A box furnace at 950 °C has side walls of two layers, and this part is the hot one. Heights are from the insulating floor that it stands on; lengths are from the middle of the room.

- Its hot face is 241 mm from the inside of the casing's frame. The outer layer shares that depth.
- The end walls' faces are at ±570, the roof's underside at height 715.
- The joints to ends and roof are packed with 25 mm fibre blanket, which is to be squeezed to about half. It must keep them shut as the wall shrinks in service.
- M6 anchors pass through both layers into the casing at −336, 89 and 514, each at heights 232 and 637.
- The casing's side must stay below 70 °C.
- Left and right wall need one each: 30 a year.

Fibre board shrinks in its first heats, and a gap that opens in the hot layer lets heat straight through. So I don't fit this board tight. It is 1,116 long and 703 high, which leaves 12 mm at each end and at the top for the blanket. Squeezed from 25 to 12, the blanket can swell by 13 at most in each joint. Along the wall there are two: 2 × 13/1,116 covers 2.3 % of shrinkage. Up the wall there is only the one at the top, and 13/703 covers 1.8 %. So the top sets the limit. Heat also takes some of the blanket's spring, so the board I buy must shrink by well under 1.8 % at 950 °C.

The material is ceramic fibre board, 120 mm thick. An outer layer as thick as this one leaves 1 mm of play at the frame. With two layers the joints can be staggered, so none runs from the hot room to the casing.

It is one whole board, sawn to size, because every further joint would need packing too. Six holes of 6.5 mm let the M6 anchors through. At this depth a drill wanders, so they are drilled from both faces. The board has no other features, and the same piece fits the left and the right wall.

The part in OpenSCAD (millimetres):

```openscad
// Side board.

$fn = 96;

WIDTH = 1300;
LEG_WALL = 4;
POST = 60;
BAR = 40;
PLATE_T = 6;
CASE_Z0 = 650;
FRAME_TOP = 1648;
FLOOR_T = 3;
FLOOR_TOP = CASE_Z0 + FLOOR_T;
ROOF_Z = FRAME_TOP - BAR;
STATION_YS = [480, 905, 1330];  // ribs of the frame
BOARD = 100;
SIDE_BOARD = 120;
FLOOR_BOARD = 40;
JOINT_PACKING = 12;  // blanket of 25, squeezed into the joints of the hot layer; it swells as the boards shrink
BRICK_W = 114;
BRICK_ROWS = 10;
ROOM_Y0 = PLATE_T + BAR + 2 * BOARD;
ROOM_L = BRICK_ROWS * BRICK_W;
BED_Z = FLOOR_TOP + FLOOR_BOARD;
HOT_BOARD_L = ROOM_L - 2 * JOINT_PACKING;
ROOM_TOP = ROOF_Z - 2 * BOARD;
ANCHOR_HOLE = 6.5;
SIDE_ANCHOR_ZS = [925, 1330];
HEARTH_Y = ROOM_Y0 + ROOM_L / 2;
eps = 1;

// The board lies on its hot face: x runs along the room, y up the wall.
// y = 0 is the casing's floor sheet, 40 below the insulating floor that the board stands on.
module side_board(length, z0, z1) {
    difference() {
        translate([-length / 2, z0 - FLOOR_TOP, 0])
            cube([length, z1 - z0, SIDE_BOARD]);
        for (y = STATION_YS, z = SIDE_ANCHOR_ZS)
            translate([y - HEARTH_Y, z - FLOOR_TOP, -eps])
                cylinder(d = ANCHOR_HOLE, h = SIDE_BOARD + 2 * eps);
    }
}

side_board(HOT_BOARD_L, BED_Z, ROOM_TOP - JOINT_PACKING);
```
